Two gearmotors on a fire truck's roof monitor need a weatherproof housing each (600 a year, IP65, hose water, smoke and knocks). The datum is the rear face of the adapter that holds the motor.

- The adapter has a 50.2 mm plain band 3 mm deep, then an M50 × 1 thread inside. A 47.5 × 1.5 mm O-ring is supplied for this joint.
- The motor is 42 mm thick and ends 90 mm behind the datum.
- A cap closes the rear. Its 48.9 mm nose goes 10.5 mm deep and carries its own O-ring. It needs 4 mm or more between nose and motor for the wires, and must lock at any angle. A groove 3.2 mm wide, 7 mm from the cap's shoulder, is there for locking.
- Four screw heads, 9.5 mm wide, sit on a 48 mm square round the housing and must stay reachable.

A tube turned from 6061 bar gives both sealed ends in one piece. It is 56 mm outside, which leaves just over 1 mm to the screw heads, and extends 105 mm behind the datum. The cap's nose then stops 4.5 mm short of the motor.

The front nose has an M50 × 1 thread. Behind it a 47.7 mm neck holds the O-ring inside the adapter's plain band. The bore is 44 mm here, to keep 1.85 mm of wall under the neck. Further back it opens to 49 mm, where the cap's seal runs.

The rear has no thread, so the cap can be turned to suit its cable and the wires are not twisted. Two M3 holes, 98 mm behind the datum, take set screws that enter the cap's groove. The 3.5 mm wall gives them seven turns of thread. The cap's O-ring sits only 2.5 mm from its shoulder, so these holes open behind the seal, on the motor's side. The screws must go in with medium threadlocker, which keeps water out of their threads. A chamfer at the mouth leads the cap's O-ring in.

The model, in build123d:

```python
"""Motor can."""

from math import cos, radians, sin
from typing import NamedTuple
from build123d import *

Z = Vector(0, 0, 1)
CUT = Mode.SUBTRACT
GROOVE_BREAK = 0.2
MOTOR_D = 42
CAN_D = 56
CAN_LENGTH = 105
CAN_THREAD = 50  # M50 x 1
CAN_BORE = CAN_THREAD - 1
CAP_LOCK = 7
COARSE = {3: 0.5, 4: 0.7, 5: 0.8, 6: 1, 8: 1.25, 10: 1.5, 12: 1.75}


def frame(origin, z=Z, x=None):
    return Location(Plane(origin, x_dir=x, z_dir=z))


def polar(radius, angle, z=0):
    return Vector(radius * cos(radians(angle)), radius * sin(radians(angle)), z)


def around(count, first=0):
    return [first + 360 * k / count for k in range(count)]


def outline(points, on=Plane.XY):
    """A closed sketch; a point's third number chamfers that corner, or rounds it if negative."""
    with BuildSketch(on) as sketch:
        Polygon(*[p[:2] for p in points], align=None)
        for u, v, size in (p for p in points if len(p) == 3):
            corner = sketch.vertices().sort_by_distance((u, v, 0))[0]
            chamfer(corner, size) if size > 0 else fillet(corner, -size)
    return sketch.sketch


def turn(points, at=Location(), mode=Mode.ADD):
    """Revolves a half section of (diameter, height) points about the z axis of at."""
    revolve(at * outline([(p[0] / 2, *p[1:]) for p in points], Plane.XZ), Axis.Z.located(at), mode=mode)


def groove(d, floor, middle, width, *edge):
    """Four points of a half section; a negative width gives them from the top down, and edge breaks the mouth."""
    return [(d, middle - width / 2, *edge), (floor, middle - width / 2), (floor, middle + width / 2), (d, middle + width / 2, *edge)]


class Drilled(NamedTuple):
    at: Vector
    along: Vector
    d: float
    depth: float  # to the end of the full diameter
    thread: float = 0  # depth of the thread
    pitch: float = 0
    sunk: float = 0  # countersink's diameter
    reamed: bool = False
    flat: bool = False  # by a flat-bottom drill

    @property
    def core(self):
        return self.d - self.pitch

    def seen(self, place):
        return self._replace(at=(place * Pos(self.at)).position, along=(place * Pos(self.along)).position - place.position)


def drilled(at, along, d, depth, **more):
    return Drilled(Vector(at), Vector(along), d, depth, **more)


def tapped(at, along, d, thread, pitch=None):
    pitch = pitch or COARSE[d]
    return drilled(at, along, d, thread + 3 * pitch, thread=thread, pitch=pitch)


def through(at, along, d, thick, pitch=None):
    """A hole tapped right through."""
    pitch = pitch or COARSE[d]
    return tapped(at, along, d, thick + 2 * pitch, pitch)._replace(depth=thick + 3.5 * pitch)


def drill(holes):
    for hole in holes:
        mouth = [(hole.d, -hole.thread), (hole.core, -hole.thread)] if hole.thread else []
        top = [(hole.sunk, 0.5), (hole.sunk, 0), (hole.d, (hole.d - hole.sunk) / 2)] if hole.sunk else [(hole.d, 0.5)]
        point = [(hole.core, -hole.depth), (0, -hole.depth - (0 if hole.flat else 0.3 * hole.core))]
        turn([(0, 0.5), *top, *mouth, *point], frame(hole.at, -hole.along), CUT)


def can_nose(end, way, bore):
    """What screws into the adapter's mouth, from its bore out to its shoulder."""
    return [(bore, end + 7.5 * way), (CAN_THREAD, end + 7.5 * way, 0.6), (CAN_THREAD, end + 2.6 * way), (47.7, end + 2.6 * way), (47.7, end)]


CAN_HOLES = [through(polar(CAN_D / 2, a, CAP_LOCK - CAN_LENGTH), polar(-1, a), 3, (CAN_D - CAN_BORE) / 2) for a in around(2, 30)]

end = -CAN_LENGTH
with BuildPart() as part:
    turn([*can_nose(0, 1, MOTOR_D + 2), (CAN_D - 2, 0), (CAN_D, -8), *groove(CAN_D, CAN_D - 0.8, -20.5, -1, GROOVE_BREAK), (CAN_D, end, 0.4), (CAN_BORE, end, 0.7), (CAN_BORE, -6), (MOTOR_D + 2, -3)])
    drill(CAN_HOLES)

result = part.part
```
